- Base plate of a 104 kg delivery robot; 2,000 a year; floor splashes.
- Datum: robot centre, x right, y rear; underside 100 mm above floor.
- Below, M6: castors (±150, ±168), 46 square; suspension blocks x ±74.9/±104.9, y −120/−35, 5 mm dowels x ±89.9; torsion bars' anchor (0, −108/−82); bumper (±24, −234), (±92, −228), (±208, −114). Also below: ties M4 (±50, 75); the torsion bars' preload screws press on the underside at (±20, −57), and touch it at y −66 while the bars are slack.
- Above: posts (±170, −66/100), threaded M6; battery M5 (±93, 21/57), (±22, 199); brackets M5 (±90/±106, 228); bulkhead (±55, −230), threaded M5; boards M3 (±84/±176, 134/202); 22 mm grommets (±92, 110), (45, −200).
- Tyres 165 × 45 at x ±210, axle 82.5 high, rising 11 to the arms' rubber buffers and 17 as these squeeze; arms x 118–183, pivot y −95, 43 high, backs sloping 26 degrees; motor leads inboard to x 75.
- Cover magnets grip the edge at y −135 and −10.
- Covers' inner half-width: 242, or 250 behind y −54, with sides bowed to R660; ends y ±246, corners R168 about (±66, −94) and R175 about (±66, 91).
- Worst load: 510 N per tyre.

Most of the base bolts to this plate, so it is one flat 6 mm sheet of S235, laser-cut, with its threads tapped directly. An M6 screw then has up to one diameter of thread (the anchor's and the bumper's reach 5 mm in) and needs no nut. The dowel holes are reamed, since they set the wheels' direction. Powder coat keeps off floor water; the threads and the dowel holes are masked from it, since 0.06 mm a side would close a 5.1 mm hole to less than its 5 mm dowel.

Stepped windows on each side let the tyre, the arm and the motor's leads rise. The tyre's window starts 4 mm inboard of the tyre. The arm's window ends at y −48, where the arm's sloping back meets the plate after about 11 degrees of swing. That is a solid stop for the 510 N case.

The windows would leave the rear cover nothing to hold to beside the tyre. A finger therefore runs forward from the rear, between x 235 and 245.4. It clears the tyre by 2.5 mm, keeps the cover off it, and gives the magnet at y −10 a steel edge.

The model, in CadQuery:

```python
"""Chassis plate. Each tyre, swing arm and motor's leads rise into a window. The arm's back meets the plate only when its buffer is squeezed nearly to half, which guards the torsion bar."""

import math
import cadquery as cq

CLEAR = {3: 3.4, 3.5: 3.9, 4: 4.5, 5: 5.5, 6: 6.6, 8: 9}
LARGE_GROMMET_D = 22
BASE_HALF_W, BASE_HALF_L, NOSE_R, CORNER_R, NOSE_ANGLE = 250, 279, 400, 175, 17
MAGNET_D = 10
REAR_MAGNET_Y = -10
CHASSIS_T = 6
CHASSIS_Z = 100
CHASSIS_INSET = 12.4
GUARD_X = (235, 245.4)  # the finger of the chassis plate between each tyre and its cover
TYRE_W = 45
TRACK = 420
PIVOT_Y = -95
ARM_X = 118
BLOCK_W = 54
BUSH_FLANGE = 1
BLOCK_X = ARM_X - BUSH_FLANGE - BLOCK_W - 0.1
TYRE_WINDOW, ARM_WINDOW, LEAD_WINDOW = (TRACK / 2 - TYRE_W / 2 - 4, -95, 92, 6), (ARM_X - 1, -48, 43, 3), (75, -18, 8, 6)  # in the chassis plate: inner x, front y, rear y, corner radius
BLOCK_SCREW_X = (12, 42)
BLOCK_SCREW_Y = (-25, 60)
BLOCK_PIN_HOLE = 5.1
ANCHOR_SCREW_Y = 13
CASTOR_X = 150
CASTOR_Y = 168
CASTOR_PITCH = 46
POSTS = [(x, y) for y in (-66, 100) for x in (-170, 170)]
BATTERY_Y = 39
BATTERY_STOP_SCREWS = [(-22, 199), (22, 199)]
STRAP_SCREWS = [(x, BATTERY_Y + y) for y in (-18, 18) for x in (-93, 93)]
MOTOR_CABLE_AT = (92, 110)
MOTOR_TIE_AT = (50, 75)
BULKHEAD_Y = -246
BULKHEAD_SCREW_Y = -230
SKIRT_SCREWS = [(x, z) for z in (118, 148) for x in (-98, 98)]
BULKHEAD_FOOT_X = 55
BUMPER_CABLE_AT = (45, -200)
BUMPER_SCREWS = [(hand * x, y) for hand in (-1, 1) for x, y in ((24, -234), (92, -228), (208, -114))]
SKIRT_BRACKET_SCREWS = [(-8, 228), (8, 228)]
BOARD_EDGE = 4
DRIVE_BOARD, DRIVE_BOARD_AT = (100, 76), [(-130, 168), (130, 168)]


def corners(points):
    """Each corner (u, v) or (u, v, radius) as its place, its radius and the ways to its two neighbours."""
    places = [cq.Vector(p[0], p[1]) for p in points]
    for k, (p, here) in enumerate(zip(points, places)):
        yield here, p[2] if len(p) > 2 else 0, (places[k - 1] - here).normalized(), (places[(k + 1) % len(places)] - here).normalized()


def outline(points):
    """A closed wire with rounded corners."""
    turns = []
    for here, r, back, ahead in corners(points):
        half = back.getAngle(ahead) / 2
        reach, bulge = r / math.tan(half), r / math.sin(half) - r
        turns.append([here + back * reach, here + (back + ahead).normalized() * bulge, here + ahead * reach] if r else [here])
    start = turns[0][-1]
    wire = cq.Workplane("XY", origin=(0, 0, CHASSIS_Z)).moveTo(start.x, start.y)
    for turn in turns[1:] + turns[:1]:
        wire = wire.lineTo(turn[0].x, turn[0].y)
        if len(turn) == 3:
            wire = wire.threePointArc((turn[1].x, turn[1].y), (turn[2].x, turn[2].y))
    return wire.close()


def board_holes(size, at=(0, 0)):
    return [(at[0] + i * (size[0] / 2 - BOARD_EDGE), at[1] + k * (size[1] / 2 - BOARD_EDGE)) for k in (-1, 1) for i in (-1, 1)]


def plan(inset):
    """The whole of the base's plan."""
    reach = NOSE_R - CORNER_R
    x = reach * math.sin(math.radians(NOSE_ANGLE))
    y = NOSE_R - BASE_HALF_L - reach * math.cos(math.radians(NOSE_ANGLE))
    swell = BASE_HALF_W - CORNER_R - x
    span = (swell**2 + y**2) / (2 * swell)
    blend = math.degrees(math.asin(y / span))
    arcs = [
        ((0, NOSE_R - BASE_HALF_L), NOSE_R, -90 - NOSE_ANGLE, NOSE_ANGLE - 90),
        ((x, y), CORNER_R, NOSE_ANGLE - 90, blend),
        ((BASE_HALF_W - CORNER_R - span, 0), span + CORNER_R, blend, -blend),
        ((x, -y), CORNER_R, -blend, 90 - NOSE_ANGLE),
    ]

    def at(centre, r, angle, side=1):
        a = math.radians(angle)
        return side * (centre[0] + (r - inset) * math.cos(a)), side * (centre[1] + (r - inset) * math.sin(a))

    wire = cq.Workplane("XY", origin=(0, 0, CHASSIS_Z)).moveTo(*at(*arcs[0][:3]))
    for side in (1, -1):
        for c, r, a0, a1 in arcs:
            wire = wire.threePointArc(at(c, r, (a0 + a1) / 2, side), at(c, r, a1, side))
    return wire.close()


def castor_places():
    return [(i * CASTOR_X, k * CASTOR_Y) for k in (-1, 1) for i in (-1, 1)]


def castor_screws():
    return [(x + i * CASTOR_PITCH / 2, y + k * CASTOR_PITCH / 2) for x, y in castor_places() for k in (-1, 1) for i in (-1, 1)]


def block_screws():
    return [(hand * (BLOCK_X + x), PIVOT_Y + y) for hand in (-1, 1) for y in BLOCK_SCREW_Y for x in BLOCK_SCREW_X]


def block_pins():
    return [(hand * (BLOCK_X + BLOCK_W / 2), PIVOT_Y + y) for hand in (-1, 1) for y in BLOCK_SCREW_Y]


def anchor_screws():
    return [(0, PIVOT_Y + k * ANCHOR_SCREW_Y) for k in (-1, 1)]


def bulkhead_screws():
    return [(hand * BULKHEAD_FOOT_X, BULKHEAD_SCREW_Y) for hand in (-1, 1)]


def skirt_bracket_screws():
    return [(middle + x, y) for middle, _ in SKIRT_SCREWS[:2] for x, y in SKIRT_BRACKET_SCREWS]


def drive_spacers():
    return [place for at in DRIVE_BOARD_AT for place in board_holes(DRIVE_BOARD, at)]


def chassis_cable_ways():
    return [(hand * MOTOR_CABLE_AT[0], MOTOR_CABLE_AT[1]) for hand in (-1, 1)] + [BUMPER_CABLE_AT]


def motor_ties():
    return [(hand * MOTOR_TIE_AT[0], MOTOR_TIE_AT[1]) for hand in (-1, 1)]


(inner, outer), tip, reach = GUARD_X, REAR_MAGNET_Y - MAGNET_D, TYRE_WINDOW[2]
guard = outline([(inner, tip, 3), (outer, tip, 3), (outer, 25, 200), (outer - 2.4, reach + 8, 30), (210, 145), (210, reach), (inner, reach, 10)]).extrude(CHASSIS_T)

base = cq.Workplane("XY", origin=(0, 0, CHASSIS_Z))
plate = plan(CHASSIS_INSET).extrude(CHASSIS_T)
plate = plate.intersect(base.rect(2 * BASE_HALF_W, -2 * BULKHEAD_Y).extrude(CHASSIS_T))
for x, front, rear, radius in (TYRE_WINDOW, ARM_WINDOW, LEAD_WINDOW):
    windows = (
        cq.Workplane("XY", origin=(0, 0, CHASSIS_Z))
        .pushPoints([(hand * 300, (front + rear) / 2) for hand in (-1, 1)])
        .rect(2 * (300 - x), rear - front)
        .extrude(CHASSIS_T)
        .edges("|Z")
        .fillet(radius)
    )
    plate = plate.cut(windows)
plate = plate.union(guard).union(guard.mirror("YZ"))

for places, d in (
    (castor_screws() + block_screws() + anchor_screws() + BUMPER_SCREWS, 6),
    (block_pins(), BLOCK_PIN_HOLE),
    (STRAP_SCREWS + BATTERY_STOP_SCREWS + skirt_bracket_screws(), 5),
    (motor_ties(), 4),
    (drive_spacers(), 3),
    (POSTS, CLEAR[6]),
    (bulkhead_screws(), CLEAR[5]),
    (chassis_cable_ways(), LARGE_GROMMET_D),
):
    pins = cq.Workplane("XY", origin=(0, 0, CHASSIS_Z)).pushPoints(places).circle(d / 2).extrude(CHASSIS_T)
    plate = plate.cut(pins)

result = plate
```
